Two ball bearings, type 6003 (17 × 35 × 10 mm), carry each drive axle of a floor robot. Their outer rings are held 12 mm apart. Please design the piece that keeps the inner rings apart on the axle.

The axle is 17 mm where it passes through. A screw in its end clamps both inner rings and your piece against a shoulder with about 6 kN. Your piece turns with the axle. The inner rings are about 22.7 mm across at their faces, with the seals beyond; nothing that turns with the axle may touch the seals. Floors are washed with disinfectant, and some of it gets in. There are two axles to a robot, so 800 a year.

The length decides whether the bearings run freely. It must match the 12 mm between the outer rings: a shorter piece would let the clamp force press through the balls. So both ends are faced square after parting off, to a length within 0.02 mm of the piece between the outer rings; the bearings' own play takes up that much. The drawing must say so, for the usual ±0.2 mm on a turned length is too coarse here.

It is a plain sleeve, turned and bored from tube. The bore is 17.2 mm, which slides over the 17 mm axle by hand. The outside is 22 mm, just inside the rings' faces, so it bears on nearly their whole width and stays off the seals.

The ring of metal is π/4 × (22² − 17.2²) = 148 mm², and 6 kN on it gives 41 MPa. Strength is therefore no problem. I choose stainless steel 303 because it turns cleanly and withstands the wet.

CAD program (build123d, mm):

```python
"""Inner spacer."""

from build123d import *

DOME_TOP = 1363.5
ARM_T = 34
LIP = 2
HUB_BEARING = (17, 35, 10)
COLLAR_D = 22


def round_bar(d, start, end, mode=Mode.ADD):
    with Locations((0, 0, (start + end) / 2)):
        Cylinder(d / 2, abs(end - start), mode=mode)


def drill(d, places, depth=None):
    with Locations(*places):
        Hole(d / 2, depth or 2 * DOME_TOP)


outside = COLLAR_D
inside = HUB_BEARING[0] + 0.2
length = ARM_T - LIP - 2 * HUB_BEARING[2]

with BuildPart() as ring:
    round_bar(outside, 0, length)
    drill(inside, [(0, 0)])

result = ring.part
```
